- Holds a replaceable bucket tooth on the end of a grapple's tine.
- Datum: the tooth's axis, at the tine's end face. The tine is of 450 HB wear steel, 60 mm thick, about 120 mm high at its end, and curves upward behind; the part stays on it for good.
- Tooth socket: 75.7 high × 66.3 wide at the mouth, 38.6 × 54.6 at its floor, 83 mm deep. The tooth's rear face is 104 × 94 mm.
- A 20 mm cross pin sits 30 mm inside the mouth. Its 32 mm snap ring, 6.8 mm wide, lies 23 mm off the middle and opens to 32.7 mm.
- Load: 160 kN up or down at the tip, 217 mm ahead of the tooth's rear face.
- Stone and mud; 360 a year.

The socket dictates the nose, and the nose is the weak point. A 2 mm gap stays behind the tooth, so the nose is 85 mm long and its root lies 219 mm from the tip. The tooth bears on its end and, 83 mm behind that, at the socket's mouth; the end takes 160 × 217/83 = 418 kN. At the pin hole, 53 mm back, that makes 22.2 kN m and about 600 MPa. Structural steel would yield, so it is 42CrMo4, quenched and tempered to 32 HRC.

Taper, pin hole and legs would take long to mill from solid; investment casting gives them in one piece, pin hole included. Two legs, 16.5 mm thick and 185 mm long, straddle the tine with 1 mm of play. They rise 38 mm to follow its curve, which gives long seams. Welded cold, both steels can crack beside them, so adapter and tine are preheated to about 200 °C, welded with low-hydrogen filler and left to cool slowly; more heat would soften the tine. A 38 mm block between legs and nose matches the tooth's rear face.

The snap ring's pocket is 33.6 mm across, so the ring can open as the pin is driven through. Each leg has a shallow flute, 5 mm deep.

CAD program (FreeCAD, mm):

```python
"""Wide adapter."""

import FreeCAD as App
import Part
from FreeCAD import Vector
from math import asin, atan2, cos, dist, radians, sin

BOTH = (-1, 1)
WELD_GAP = 1
SIDE_T = 25
DOUBLER_T = 35
TINE_T = SIDE_T + DOUBLER_T
TOOTH_H, TOOTH_W, TOOTH_GAP = 104, 94, 2
ADAPTER_L, LEG_L, LEG_RISE, LEG_END_H = 38, 185, 38, 54
NOSE = [(0, 76, 66), (85, 38, 54)]  # 160 kN on one tip give it 600 MPa
TOOTH_PIN_X = 32
TOOTH_PIN_D = 20
RETAINER_Y = 23
RETAINER_POCKET_D = 33.6  # the ring opens to 32.7 as the pin passes


def tangent(a, b):
    """Ends of the line from circle a to circle b, each (x, z, r); the circles lie to the left of the line."""
    heading = atan2(b[1] - a[1], b[0] - a[0]) - asin((b[2] - a[2]) / dist(a[:2], b[:2]))
    return [Vector(x + r * sin(heading), 0, z - r * cos(heading)) for x, z, r in (a, b)]


def wrap(a, b):
    """The face inside a band laid round circles a and b, each (x, z, r)."""
    edges = []
    for near, far in ((a, b), (b, a)):
        start, end = tangent(near, far)
        onward = tangent(far, near)[0]
        centre = Vector(far[0], 0, far[1])
        outward = (centre - Vector(near[0], 0, near[1])).normalize()
        edges.append(Part.LineSegment(start, end).toShape())
        edges.append(Part.Arc(end, centre + outward * far[2], onward).toShape())
    return Part.Face(Part.Wire(edges))


def wedge_sections(rows, corner, start=0.0):
    """Rounded rectangles across X, from rows of (along, high, wide)."""
    wires = []
    for along, high, wide in rows:
        arcs = []
        for i, (sy, sz) in enumerate([(1, 1), (-1, 1), (-1, -1), (1, -1)]):
            centre = Vector(start + along, sy * (wide / 2 - corner), sz * (high / 2 - corner))
            arcs.append([centre + Vector(0, corner * cos(radians(t)), corner * sin(radians(t)))
                         for t in (90 * i, 90 * i + 45, 90 * i + 90)])
        edges = []
        for arc, onward in zip(arcs, arcs[1:] + arcs[:1]):
            edges.append(Part.Arc(*arc).toShape())
            edges.append(Part.LineSegment(arc[2], onward[0]).toShape())
        wires.append(Part.Wire(edges))
    return wires


def adapter(flute_reach, flute_depth):
    """Two fluted legs straddle the tine, whose end lies at x = 0; the nose carries the tooth."""
    half = TOOTH_H / 2
    band = wrap((4, 0, 15), (-flute_reach, flute_reach * LEG_RISE / LEG_L, 9))
    flute = band.translated(Vector(0, -flute_depth, 0)).extrude(Vector(0, 2 * flute_depth, 0))
    rims = [e for e in flute.Edges if abs(e.CenterOfMass.y) > flute_depth - 0.01]
    flute = flute.makeFillet(flute_depth / 2, rims)

    points = [(-LEG_L, LEG_RISE - LEG_END_H / 2), (0, -half), (ADAPTER_L, -half), (ADAPTER_L, half), (0, half),
              (-LEG_L, LEG_RISE + LEG_END_H / 2)]
    outline = Part.makePolygon([Vector(x, -TOOTH_W / 2, z) for x, z in points + points[:1]])
    casting = Part.Face(outline).extrude(Vector(0, TOOTH_W, 0))
    leg_ends = [e for e in casting.Edges
                if e.CenterOfMass.x < -LEG_L + 0.01 and abs(e.CenterOfMass.y) < 0.01]
    casting = casting.makeFillet(14, leg_ends)
    sides = [e for e in casting.Edges if abs(e.CenterOfMass.y) > TOOTH_W / 2 - 0.01]
    casting = casting.makeChamfer(4, sides)

    slot_w = TINE_T + WELD_GAP
    casting = casting.cut(Part.makeBox(2 * LEG_L, slot_w, 2 * TOOTH_H, Vector(-2 * LEG_L, -slot_w / 2, -TOOTH_H)))
    for s in BOTH:
        casting = casting.cut(flute.translated(Vector(0, s * TOOTH_W / 2, 0)))

    casting = casting.fuse(Part.makeLoft(wedge_sections(NOSE, 6, ADAPTER_L), True, False)).removeSplitter()
    _, root_h, root_w = NOSE[0]
    shoulder = [e for e in casting.Edges
                if abs(e.CenterOfMass.x - ADAPTER_L) < 0.01
                and abs(e.CenterOfMass.y) < root_w / 2 + 0.1
                and abs(e.CenterOfMass.z) < root_h / 2 + 0.1]
    casting = casting.makeFillet(TOOTH_GAP, shoulder)

    pin_x = ADAPTER_L + TOOTH_PIN_X
    casting = casting.cut(Part.makeCylinder(RETAINER_POCKET_D / 2, TOOTH_W, Vector(pin_x, RETAINER_Y, 0), Vector(0, 1, 0)))
    casting = casting.cut(Part.makeCylinder((TOOTH_PIN_D + 0.4) / 2, TOOTH_W, Vector(pin_x, -TOOTH_W / 2, 0), Vector(0, 1, 0)))
    return casting


WIDE_FLUTE = (160, 5)

result = adapter(*WIDE_FLUTE)
Part.show(result)
```
